Cleaning staff change the disc brushes of a floor scrubber by hand every day. The part wanted here joins a gearmotor's shaft to the brush.

The shaft points down. It is 20 mm across with a 28 mm shoulder, and ends 32.5 mm below that shoulder with an M8 thread; a 6 × 6 × 25 mm key has its middle 16 mm below the shoulder. The brush has a hexagonal socket, 63.9 mm across flats and 26 mm deep. In the socket's floor, 44 mm below the shoulder, lies a steel disc of 60 mm. Peak torque is 35 N·m, and the brush weighs 2.8 kg and must stay on when lifted. Everything is wet with detergent. 300 a year.

The brush's socket is a hexagon, so I start from 63.5 mm hexagon bar: the drive faces come with the stock and leave 0.4 mm of play for changing by hand. 6061-T6, anodised, stands water and neutral detergent; strong alkaline cleaners would attack it.

A 44 mm length reaches from shaft shoulder to steel disc. The bore is 20 mm with a broached keyway. At 35 N·m the key pushes with 3.5 kN on about 47 mm², or 74 MPa, which this alloy bears.

A recess 28 mm wide and 11 mm deep takes the M8 screw and its washer, with the head 1 mm inside the face. Its floor lies 0.5 mm below the shaft's end, so the washer clamps the hub and not the shaft.

Six glued 10 × 3 mm magnets in the lower face hold the brush by its steel disc. Each carries under 5 N; how they hold with grit between is to be tested.

The model, in FreeCAD:

```python
"""Brush hub. z points up along the shaft's axis; z = 0 is the lower face, on the brush's steel disc, and the shaft's shoulder lies at z = 44."""

import math
import FreeCAD as App
import Part
from FreeCAD import Vector

BIG_KEY = (6, 25, 2.8)
HUB_POCKET = (10.1, 3)
BRUSH_SHAFT = 20
BRUSH_HEX = 63.5
BRUSH_HUB_LENGTH = 44
BRUSH_HUB_RECESS = 11
MAGNET_PCD = 46
MAGNETS = 6


def circle_of(diameter, count=4, start=45, about=(0, 0)):
    """Points spread evenly on a pitch circle."""
    turns = [math.radians(start + 360 * k / count) for k in range(count)]
    return [(about[0] + diameter / 2 * math.cos(a), about[1] + diameter / 2 * math.sin(a)) for a in turns]


def revolved(corners):
    """The outline (radius, z) turned about the z axis."""
    points = [Vector(r, 0, z) for r, z in corners]
    face = Part.Face(Part.makePolygon(points + points[:1]))
    return face.revolve(Vector(0, 0, 0), Vector(0, 0, 1), 360)


corners = [Vector(x, y, 0) for x, y in circle_of(BRUSH_HEX / math.cos(math.pi / 6), 6, 0)]
hub = Part.Face(Part.makePolygon(corners + corners[:1])).extrude(Vector(0, 0, BRUSH_HUB_LENGTH))

# the recess and the shaft's bore, with lead-in chamfers
lead = 0.5
recess, bore = 28 / 2, BRUSH_SHAFT / 2
hub = hub.cut(revolved([
    (0, 0),
    (recess + lead, 0),
    (recess, lead),
    (recess, BRUSH_HUB_RECESS),
    (bore + lead, BRUSH_HUB_RECESS),
    (bore, BRUSH_HUB_RECESS + lead),
    (bore, BRUSH_HUB_LENGTH - lead),
    (bore + lead, BRUSH_HUB_LENGTH),
    (0, BRUSH_HUB_LENGTH),
]))

# DIN 6885 keyway
hub = hub.cut(Part.makeBox(BRUSH_SHAFT / 2 + BIG_KEY[2], BIG_KEY[0], BRUSH_HUB_LENGTH, Vector(0, -BIG_KEY[0] / 2, 0)))

for x, y in circle_of(MAGNET_PCD, MAGNETS, 0):
    hub = hub.cut(Part.makeCylinder(HUB_POCKET[0] / 2, HUB_POCKET[1], Vector(x, y, 0)))

result = hub.removeSplitter()
Part.show(result)
```
